A walking toy's legs are driven at the hip by cranks and need a fixed point higher up to slide and rock on. Your part is that point for both legs.

It lies level across the body and is held by two upright plates, which fill 4.0 to 4.8 mm on each side of the centre plane. Each has a level opening for a strip 6.0 mm wide and 0.8 mm thick, with ends that narrow to 0.7 mm. The legs are 0.8 mm thick and centred 8.2 mm from the centre plane. Each has an upright slot 2.5 mm wide and 7.1 mm long with round ends.

In use a leg slides 3 mm along its slot and rocks between 2 and 12 degrees from upright. It pushes your part fore and aft with up to 0.8 N if someone twists the feet. It must go on by hand and not come off while walking. 200,000 a year.

The legs must go on by hand yet stay on, and a flat headed tab does both. The head is 4.6 mm wide. With the leg turned level, it passes through the 7.1 mm length of the slot. Once the leg hangs down, the head lies across a slot only 2.5 mm wide and can't come out.

Behind each head a neck 2.1 mm wide leaves 0.4 mm of play in an upright slot, and still almost 0.3 mm at 12 degrees, so the leg can slide and rock. The neck is 1.0 mm long between body and head, which gives the 0.8 mm leg 0.2 mm of freedom sideways.

The middle is a plain strip, 15.4 x 6.0 mm, that wedges into the narrow ends of the two openings. I die-cut it from 0.8 mm polypropylene, which slides well without grease and carries 0.8 N easily. The heads' outer corners have a 1.5 mm radius, so they find the slots.

The part in build123d (millimetres):

```python
"""Leg guide."""

from build123d import *

SHEET = 0.8
SLIDE = 1.0  # slots in which a sheet slides
GUIDE_WIDE = 6.0
GUIDE_NECK = 2.1
GUIDE_HEAD = 4.6
GUIDE_END = 10.6
LEG_X = 8.2


def rounded(corners):
    """A face from corners, each with its radius."""
    with BuildSketch() as sketch:
        with BuildLine():
            Polyline(*[c[:2] for c in corners], close=True)
        make_face()
        for u, v, radius in [c for c in corners if len(c) == 3]:
            fillet(sketch.vertices().sort_by_distance((u, v, 0))[0], radius)
    face = sketch.face()
    return face if face.normal_at().Z > 0 else -face


inner, outer = LEG_X - SLIDE / 2, LEG_X + SLIDE / 2
with BuildPart() as guide:
    with BuildSketch():
        RectangleRounded(2 * inner, GUIDE_WIDE, 0.5)
        Rectangle(2 * outer, GUIDE_NECK)
        for side in (-1, 1):
            add(rounded([(side * outer, -GUIDE_HEAD / 2, 0.2), (side * GUIDE_END, -GUIDE_HEAD / 2, 1.5), (side * GUIDE_END, GUIDE_HEAD / 2, 1.5), (side * outer, GUIDE_HEAD / 2, 0.2)]))
    extrude(amount=SHEET / 2, both=True)

result = guide.part
```
